This plate joins a gantry carriage's guide blocks to what rides on them. Datum: underside, centre; x along the travel.

- Below: eight blocks at x = ±58 and ±176, y = ±96, four M6 each on a 35 mm square. Grease heads at x = ±106.5 point outward, 6 mm under the plate; a 15 mm coupler must reach them.
- Above: a flat-bottomed bracket, eight M8 at x = -175, -105, -35 and 35, y = ±60, with 6 mm dowels at (-140, -30) and (0, -30).
- A gearbox plate, four M8 at x = 105 and 165, y = ±64. Its 46.4 mm pinion reaches down at (135, -3.2). The bar that pushes it into mesh takes two M6 at x = 95 and 175, y = -92.
- Sensors, both below: a flat one on two M3 screws from above, heads sunk, at x = -206 and -196, y = -59; a tab for two more on two M4 from below, at x = 214, y = -66 and -52.
- The arm of the buyer's cable chain, on top: four M6 at x = -174, -106, -22 and 22, y = 117.
- Stops 20 mm wide meet both ends at y = -28. The blocks take up 433 mm; straight ends just covering them would leave the stroke 61 mm short.

The overhanging load, with the bridge accelerating, tilts the plate about x with up to 450 N m. Build: 100 a year.

The tilting load is mild: 450 N m across rails 192 mm apart is 2.34 kN, or 0.59 kN on each of four blocks. Threads and flatness settle the plate instead. It is S235, 440 x 250 x 15, cut by laser, then milled and ground.

The 15 mm gives the M8 screws nearly two diameters of thread. It also lets the 32 block screws sink 6.5 mm, so their heads stay under the bracket.

A notch in each end, 38 deep and 24 wide, lets the plate run over the stops. Together they return 76 mm of stroke, where straight ends at this length would leave 68 missing, with 2 mm free on each side of a stop.

The coupler needs 7.5 mm above the grease heads' axes and has 6. Four grooves, 3 deep and 16 wide, run out through the long edges and make it 9. A 60 mm hole passes the pinion with room to shift it into mesh.

The model, in CadQuery:

```python
"""Carriage plate."""

import math
import cadquery as cq

M = {3: dict(clear=3.4, counterbore=6.5), 4: dict(pitch=0.7, core=3.3), 6: dict(clear=6.6, counterbore=11)}
SPARE_PITCHES = 3  # in a blind hole the drill goes so far past the tap
G25 = dict(screw=6, block_l=58, cap_l=11.5, pattern=35)
ELBOW_Z = 8.0  # height at which the head's axis leaves the thread's
RELIEF_W, RELIEF_DEEP, RELIEF_FROM = 16, 3, 10  # room under a plate for a DIN 71412 coupler up to 18 across
TAB_EYE = 12
BRIDGE = dict(
    width=250,
    gauge=192,
    stop_y=-28,
    dog_y=-59,
    notches=(38, 38),  # how deep the stops enter the two ends of the plate that rides on the beam
    eyes=(6, -TAB_EYE),  # how far inside these ends the limit sensors look down
)
CARRIAGE_Y = 120
MODULE = 2
TEETH = 20
TOOTH_PITCH = 20 / 3
PITCH_R = TEETH * TOOTH_PITCH / (2 * math.pi)
RACK = 24
RACK_BACK = 40
PINION_Y = RACK_BACK - RACK + MODULE - PITCH_R
DOWEL_D = 6
DOWEL_GRIP = 0.02
PLATE_T = 15
CLAMP_X = 30
CLAMP_Y = 64
BAR_Y = -92
BAR_SCREW_X = 40
PINION_HOLE = 60
CARRIAGE_L, CARRIAGE_BLOCKS, CARRIAGE_DRIVE = 440, (-176, -58, 58, 176), 135
NOTCH_W, NOTCH_R = 24, 6.5
BRACKET_Y = 15
FLOOR_ROW, FLOOR_PITCH = 60, 70
FLOOR_DOWEL_X, FLOOR_SLOT_Y, FLOOR_HOLE_Y = 30, -35, 105  # in the bracket's own axes; it has a reamed hole for one dowel and a slot for the other, this plate two reamed holes
FLOOR_DOWELS = [(FLOOR_DOWEL_X, FLOOR_SLOT_Y), (FLOOR_DOWEL_X, FLOOR_HOLE_Y)]
FLAT_SCREWS = (8, 18)
TAB_SCREW_X = -6
TAB_SCREW_Y = 7
TAB_SCREW_DEEP = 8


def grid(xs, ys):
    return [(x, y) for x in xs for y in ys]


def pair(half, middle=0):
    return (middle - half, middle + half)


def row(count, pitch, middle=0):
    return [middle + (k - (count - 1) / 2) * pitch for k in range(count)]


def block_spots(guide, centres):
    return [spot for x, y in centres for spot in grid(pair(guide["pattern"] / 2, x), pair(guide["pattern"] / 2, y))]


def reliefs(beam, blocks):
    """The inner ends of the grooves over the angled nipples of the two middle blocks."""
    out = G25["block_l"] / 2 + G25["cap_l"] + ELBOW_Z
    return grid((blocks[1] - out, blocks[2] + out), pair(beam["gauge"] / 2 + RELIEF_FROM))


CARRIAGE_SENSOR = BRIDGE["eyes"][0] - CARRIAGE_L / 2
FLOOR_BOLTS = grid(pair(FLOOR_ROW), row(5, FLOOR_PITCH)[1:])
CARRIAGE_RELIEFS = reliefs(BRIDGE, CARRIAGE_BLOCKS)

# plate with a notch for the stop in each end
plate = (
    cq.Workplane("XY")
    .box(CARRIAGE_L, BRIDGE["width"], PLATE_T, centered=(True, True, False))
    .faces(">Z").workplane(origin=(0, 0, PLATE_T))
    .moveTo(-CARRIAGE_L / 2, BRIDGE["stop_y"]).rect(2 * BRIDGE["notches"][0], NOTCH_W)
    .moveTo(CARRIAGE_L / 2, BRIDGE["stop_y"]).rect(2 * BRIDGE["notches"][1], NOTCH_W)
    .cutThruAll()
)
plate = plate.edges("|Z").filter(lambda e: abs(e.Center().x) < CARRIAGE_L / 2 - 1).fillet(NOTCH_R)

# grooves in the underside; each runs out through the plate's edge
relief_l = 2 * (BRIDGE["gauge"] / 2 + RELIEF_FROM) + RELIEF_W
grooves = (
    cq.Workplane("XY")
    .pushPoints([(x, 2 * y) for x, y in CARRIAGE_RELIEFS])
    .slot2D(relief_l, RELIEF_W, 90)
    .extrude(RELIEF_DEEP)
)
plate = plate.cut(grooves)

# holes from the top: pinion, guide blocks, sensor
plate = (
    plate.faces(">Z").workplane(origin=(0, 0, PLATE_T))
    .pushPoints([(CARRIAGE_DRIVE, PINION_Y)])
    .hole(PINION_HOLE)
    .faces(">Z").workplane(origin=(0, 0, PLATE_T))
    .pushPoints(block_spots(G25, grid(CARRIAGE_BLOCKS, pair(BRIDGE["gauge"] / 2))))
    .cboreHole(M[G25["screw"]]["clear"], M[G25["screw"]]["counterbore"], 6.5)
    .faces(">Z").workplane(origin=(0, 0, PLATE_T))
    .pushPoints([(CARRIAGE_SENSOR + x, BRIDGE["dog_y"]) for x in FLAT_SCREWS])
    .cboreHole(M[3]["clear"], M[3]["counterbore"], 5.5)
)

# gearbox plate and bracket, M8
plate = (
    plate.faces(">Z").workplane(origin=(0, 0, PLATE_T))
    .pushPoints(
        grid(pair(CLAMP_X, CARRIAGE_DRIVE), pair(CLAMP_Y))
        + [(y + BRACKET_Y - CARRIAGE_Y, -x) for x, y in FLOOR_BOLTS]
    )
    .hole(8)
)

# push bar and chain driver, M6
plate = (
    plate.faces(">Z").workplane(origin=(0, 0, PLATE_T))
    .pushPoints(
        grid(pair(BAR_SCREW_X, CARRIAGE_DRIVE), [BAR_Y])
        + grid((-174, -106, -22, 22), [BRIDGE["width"] / 2 - 8])
    )
    .hole(6)
)

# dowels
plate = (
    plate.faces(">Z").workplane(origin=(0, 0, PLATE_T))
    .pushPoints([(y + BRACKET_Y - CARRIAGE_Y, -x) for x, y in FLOOR_DOWELS])
    .hole(DOWEL_D - DOWEL_GRIP)
)

# sensor tab, blind M4 from below
tab_spots = grid([CARRIAGE_L / 2 + TAB_SCREW_X], pair(TAB_SCREW_Y, BRIDGE["dog_y"]))
tab_threads = cq.Workplane("XY").pushPoints(tab_spots).circle(4 / 2).extrude(TAB_SCREW_DEEP)
tab_cores = (
    cq.Workplane("XY")
    .pushPoints(tab_spots)
    .circle(M[4]["core"] / 2)
    .extrude(TAB_SCREW_DEEP + SPARE_PITCHES * M[4]["pitch"])
)
plate = plate.cut(tab_threads).cut(tab_cores)

result = plate
```
